- Two of these sit end to end in a tube of 43 mm bore, as the fixed rings of a gearbox's last two stages. One design should serve both places.
- Datum: the rear face, z = 0; the next ring, or the end cap, begins at z = 18.5.
- Planets: three per stage, 15 teeth, module 0.9, 25 degree pressure angle, at radius 10.8, z = 5.25 to 17.25. The sun has 9 teeth.
- A carrier 32 mm across turns at z = 17.5 to 23.5.
- Behind the first ring: a housing with three dogs, 26.5 degrees wide and 5 mm long, from radius 19.2 out.
- Ahead of the second: an end cap with three notches, 27.7 degrees wide and 5 mm deep, from radius 18.9 to 21. Both sets stand at 60, 180 and 300 degrees.
- Load: 185 N per planet; 12 Nm passed on to the end cap.
- 120,000 a year, in grease; at most five press levels.

A sun of 9 teeth and planets of 15 give a ring of 39. I press it from steel powder, which forms teeth, dogs and notches in one stroke, then harden it.

The outside is 42.7 mm, a sliding fit in the tube, and leaves 2.9 mm behind the tooth roots. The teeth run the full 18.5 mm, so the core rod is plain.

Each ring has three notches behind and three dogs in front, and so plugs into its own kind, the housing or the end cap. A notch spans exactly three tooth pitches, 27.7 degrees. Its edges then fall in tooth gaps and leave no slivers. The notches are 5 mm deep, just short of the planets.

The dogs are 1 degree narrower and 4.8 mm long, and start at radius 18.6, outside the roots. At 12 Nm each carries 12/(3 × 0.02) = 200 N, or 20 MPa where its flank meets the end cap over 2.1 × 4.8 mm.

The part in CadQuery (millimetres):

```python
"""Ring gear. Two of these plug together: dogs in front, notches behind."""

from math import acos, cos, degrees, pi, radians, sin, tan
import cadquery as cq

TUBE_D = 45
TUBE_WALL = 1
BORE = TUBE_D - 2 * TUBE_WALL
UNIT_D = BORE - 0.3  # of all that slides into the tube
ANNULUS = 39
SHIFT = 0.2
PRESSURE_ANGLE = 25
ADDENDUM = 0.9
BACKLASH = 0.06
M2 = 0.9
WIDTH2 = 12
GAP = 0.25
CARRIER2_D = 32
CARRIER2_T = 6
DOG_ANGLES = (60, 180, 300)
RING_DOG = 3 * 360 / ANNULUS
RING_DOG_L = 5
RING_DOG_R = 18.6
ANNULUS_L = WIDTH2 + CARRIER2_T + 2 * GAP


def polar(r, angle):
    return r * cos(radians(angle)), r * sin(radians(angle))


def sector(r0, r1, angle, middle=0, z=0):
    """A piece of a ring, angle wide and RING_DOG_L high."""
    inner, outer = ([polar(r, middle + k * angle / 2) for k in (-1, 0, 1)] for r in (r0, r1))
    return (
        cq.Workplane("XY", origin=(0, 0, z))
        .moveTo(*inner[0])
        .lineTo(*outer[0])
        .threePointArc(outer[1], outer[2])
        .lineTo(*inner[2])
        .threePointArc(inner[1], inner[0])
        .close()
        .extrude(RING_DOG_L)
    )


def gear(module, teeth, shift=0, backlash=BACKLASH):
    """The outline of the room inside an involute ring gear, with a gap on +x."""
    alpha, pitch = radians(PRESSURE_ANGLE), module * teeth / 2
    tip, root, base = pitch + module * (shift + 1.15), pitch + module * (shift - ADDENDUM), pitch * cos(alpha)

    def involute(a):
        return tan(a) - a

    def half(r):
        thick = (pi / 2 + 2 * shift * tan(alpha) + backlash / module) / teeth
        return degrees(thick + involute(alpha) - involute(acos(base / r)))

    step, middle = 360 / teeth, (root + tip) / 2
    outline = cq.Workplane("XY").moveTo(*polar(root, -half(root)))
    for k in range(teeth):
        a = k * step
        outline = (
            outline
            .threePointArc(polar(middle, a - half(middle)), polar(tip, a - half(tip)))
            .threePointArc(polar(tip, a), polar(tip, a + half(tip)))
            .threePointArc(polar(middle, a + half(middle)), polar(root, a + half(root)))
            .threePointArc(polar(root, a + step / 2), polar(root, a + step - half(root)))
        )
    return outline.close()


body = cq.Workplane("XY").circle(UNIT_D / 2).extrude(ANNULUS_L + RING_DOG_L - 0.2)
body = body.cut(gear(M2, ANNULUS, -SHIFT).extrude(ANNULUS_L))

around_dogs = cq.Workplane("XY", origin=(0, 0, ANNULUS_L)).circle(TUBE_D / 2).extrude(RING_DOG_L)
for angle in DOG_ANGLES:
    around_dogs = around_dogs.cut(sector(RING_DOG_R, TUBE_D, RING_DOG - 1, angle, ANNULUS_L))
body = body.cut(around_dogs)

for angle in DOG_ANGLES:
    body = body.cut(sector(CARRIER2_D / 2, TUBE_D / 2, RING_DOG, angle))

result = body
```
